This beam is the backbone of a bed-top knee exerciser, and a screw-driven carriage runs inside it. Heights and widths count from the screw's axis, lengths from the foot end.
- Length 683 mm; covers hide its sides over the first 58 mm and beyond 538 mm.
- Carriage over its sliders: 65.4 wide, 39.6 high, centred; it must run freely despite stock tolerances.
- A 4 mm post rises from it on the centreline; a 12 mm finger must not follow.
- Two sealing lips, 1 mm thick, droop 15° to the middle. Their 2.8 mm beads lie 9.5 mm out and 25.6 up; an M4 screw holds each at the hip end.
- End blocks: four M4 screws per end, 38 out, 10 up and down, entering 15 mm.
- 3 mm leads along each side, under strips 21 × 1.2 mm.
- Floor tray 29.7 below; a 3.5 mm lead passes between.
- Axial pull 1,000 N, at the hip end 11 mm below the screw's axis; spills must drain.
- 300 a year.

One section has to guide, carry and enclose, which suits an extrusion in 6063-T6. The way inside is 66.4 × 40.4 mm, so the sliders keep 1 mm of play in width and 0.8 mm in height.

The roof is extruded shut and slit afterwards to 7.5 mm. The die then needs no tongue held through a narrow gap, and a 12 mm finger enters by only 1.3 mm. Keyholes under the roof grip the seals' beads without glue.

Each side has a duct 17 mm wide, with a rebate that sets its cover flush. Below it, two ports are tapped M4 for 16 mm at each end. At the hip end the lower screws take 250 + 1,000 × 11 / 40 = 525 N each.

Walls are 2.5 mm, but 1.5 mm where the inner corner of each cover's rebate nears the way, and 1.7 mm at its outer corner and round the keyholes. The outside is 132 × 52 mm with round flanks. The underside stays 7 mm above the tray, enough for the lead. Two 5 mm drains, 85 and 515 mm from the foot end, open outside the covers. One M4 hole in the side takes a blanking screw.

The part in FreeCAD (millimetres):

```python
"""Beam. Its foot end lies at x = -745, and the screw's axis at y = 0, z = 36.7; Z is up."""

import math
import FreeCAD as App
import Part
from FreeCAD import Vector

NEAR, FAR = -1, 1
SIDES = (NEAR, FAR)
BEAM_ENDS, BEAM_Z, BEAM_R, BEAM_FLAT_Y, BEAM_WALL = (-745, -62), 40, 26, 40, 2.5  # both ends lie under the shells
BEAM_LENGTH = BEAM_ENDS[1] - BEAM_ENDS[0]
BEAM_TOP = BEAM_Z + BEAM_R
SLOT_W = 7.5  # too narrow for a finger
SEAL_AT = (9.5, BEAM_TOP - 3.7)
SEAL_DROOP = 15
KEYHOLE_D = 3.3
KEYHOLE_MOUTH = 1.6
KEYHOLE_BOSS_D = 6.6
KEYHOLE_THREAD = 7.5
DUCT_EDGES, STRIP_EDGES, STRIP_T = (21, 38), (19, 40), 1.2
BEAM_SCREW_X = -334  # a blanking screw, without load
DRAINS_X, DRAIN_D = (-660, -230), 5  # in the beam's floor, outside both shells
WAY_Y, WAY_HEIGHT = 33.2, 40.4
SCREW_Z = BEAM_Z - BEAM_R + BEAM_WALL + WAY_HEIGHT / 2
PORT_D, PORT_CORE, PORT_THREAD = 8, 3.3, 16
PORTS = [(y, z) for y in (-38, 38) for z in (-10, 10)]  # from the screw's axis


def holes_at(points, inward, d, depth):
    """Plain holes, each sunk inward from its point."""
    return [Part.makeCylinder(d / 2, depth, point, inward) for point in points]


def prism(points):
    """A polygon of the beam's section, at the beam's full length."""
    corners = [Vector(y, z, 0) for y, z in points]
    return Part.Face(Part.makePolygon(corners + corners[:1])).extrude(Vector(0, 0, BEAM_LENGTH))


def block(y, z, width, height):
    return Part.makeBox(width, height, BEAM_LENGTH, Vector(y, z, 0))


def rounded(room, radius, wanted):
    """Rounds the lengthwise edges that are wanted."""
    edges = [e for e in room.Edges if e.Length > BEAM_LENGTH - 1 and wanted(e.CenterOfMass)]
    return room.makeFillet(radius, edges)


def stadium(play):
    r = BEAM_R + play
    a, b = Vector(-BEAM_FLAT_Y, BEAM_Z - r, 0), Vector(BEAM_FLAT_Y, BEAM_Z - r, 0)
    c, d = Vector(BEAM_FLAT_Y, BEAM_Z + r, 0), Vector(-BEAM_FLAT_Y, BEAM_Z + r, 0)
    outline = Part.Wire([
        Part.LineSegment(a, b).toShape(),
        Part.Arc(b, Vector(BEAM_FLAT_Y + r, BEAM_Z, 0), c).toShape(),
        Part.LineSegment(c, d).toShape(),
        Part.Arc(d, Vector(-BEAM_FLAT_Y - r, BEAM_Z, 0), a).toShape(),
    ])
    return Part.Face(outline).extrude(Vector(0, 0, BEAM_LENGTH))


KEYHOLES = [App.Placement(Vector(s * SEAL_AT[0], SEAL_AT[1], 0), App.Rotation(Vector(0, 0, 1), s * (90 + SEAL_DROOP) + 90)) for s in SIDES]  # in the beam's section; X points along the lip


def at_keyholes(shape):
    return [shape.transformed(place.toMatrix()) for place in KEYHOLES]


def beam_section():
    """A carriage way with a keyhole for each seal under its roof, a wire duct and two screw ports each side. The roof is made shut, and slit afterwards. The section lies in XY, and its length along Z."""
    floor, duct_floor = SCREW_Z - WAY_HEIGHT / 2, SCREW_Z + WAY_HEIGHT / 2 + BEAM_WALL
    web = WAY_Y + BEAM_WALL
    ports = [(y, SCREW_Z + z) for y, z in PORTS if y > 0]

    side_room = stadium(-BEAM_WALL).common(block(web, 0, 50, 80))
    side_room = side_room.cut(block(0, duct_floor - BEAM_WALL, DUCT_EDGES[1] + BEAM_WALL, 20))
    for y, z in ports:
        side_room = side_room.cut(Part.makeCylinder(PORT_D / 2, BEAM_LENGTH, Vector(y, z, 0)))
    side_room = rounded(side_room, 1, lambda v: v.y > duct_floor - 3 or v.x < web + 0.1)
    rooms = [side_room]
    mouth = 5 * math.tan(math.radians(30))
    for y, z in ports:
        rooms.append(Part.makeCylinder(PORT_CORE / 2, BEAM_LENGTH, Vector(y, z, 0)))
        rooms.append(prism([(y, z), (y + 5, z - mouth), (y + 5, z + mouth)]))

    half = [(WAY_Y, floor), (WAY_Y, floor + WAY_HEIGHT), (DUCT_EDGES[0] - BEAM_WALL, floor + WAY_HEIGHT), (DUCT_EDGES[0] - BEAM_WALL, BEAM_TOP - BEAM_WALL)]
    way_room = prism(half + [(-y, z) for y, z in reversed(half)])
    for boss in at_keyholes(Part.makeCylinder(KEYHOLE_BOSS_D / 2, BEAM_LENGTH)):
        way_room = way_room.cut(boss)
    way_room = rounded(way_room, 0.5, lambda v: abs(v.x) > SEAL_AT[0])
    way_rooms = [way_room]
    way_rooms += at_keyholes(Part.makeCylinder(KEYHOLE_D / 2, BEAM_LENGTH))
    way_rooms += at_keyholes(block(0, -KEYHOLE_MOUTH / 2, KEYHOLE_BOSS_D, KEYHOLE_MOUTH))

    duct = block(DUCT_EDGES[0], duct_floor, DUCT_EDGES[1] - DUCT_EDGES[0], 10)
    rooms.append(rounded(duct, 1, lambda v: True))
    rooms.append(block(STRIP_EDGES[0] - 0.2, BEAM_TOP - STRIP_T, STRIP_EDGES[1] - STRIP_EDGES[0] + 0.4, 5))
    rooms += [room.mirror(Vector(0, 0, 0), Vector(1, 0, 0)) for room in rooms]

    section = stadium(0)
    for room in way_rooms + rooms:
        section = section.cut(room)
    return section.removeSplitter()


BEAM_SCREW = Vector(BEAM_SCREW_X, -BEAM_FLAT_Y - BEAM_R, BEAM_Z)
SEAL_SCREWS = [Vector(BEAM_ENDS[1], s * SEAL_AT[0], SEAL_AT[1]) for s in SIDES]

# the section's X, Y and Z become the beam's Y, Z and X
lying = App.Placement(Vector(BEAM_ENDS[0], 0, 0), App.Rotation(Vector(1, 1, 1), 120))
beam = beam_section().transformed(lying.toMatrix())

holes = []
for s, x in zip(SIDES, BEAM_ENDS):
    holes += holes_at([Vector(x, y, SCREW_Z + z) for y, z in PORTS], Vector(-s, 0, 0), 4, PORT_THREAD)
holes.append(Part.makeBox(BEAM_LENGTH, SLOT_W, BEAM_WALL, Vector(BEAM_ENDS[0], -SLOT_W / 2, BEAM_TOP - BEAM_WALL)))
holes += holes_at([BEAM_SCREW], Vector(0, 1, 0), 4, 5)
holes += holes_at(SEAL_SCREWS, Vector(-1, 0, 0), 4, KEYHOLE_THREAD)
holes += holes_at([Vector(x, 0, BEAM_Z - BEAM_R + BEAM_WALL) for x in DRAINS_X], Vector(0, 0, -1), DRAIN_D, BEAM_WALL)
for hole in holes:
    beam = beam.cut(hole)

result = beam.removeSplitter()
Part.show(result)
```
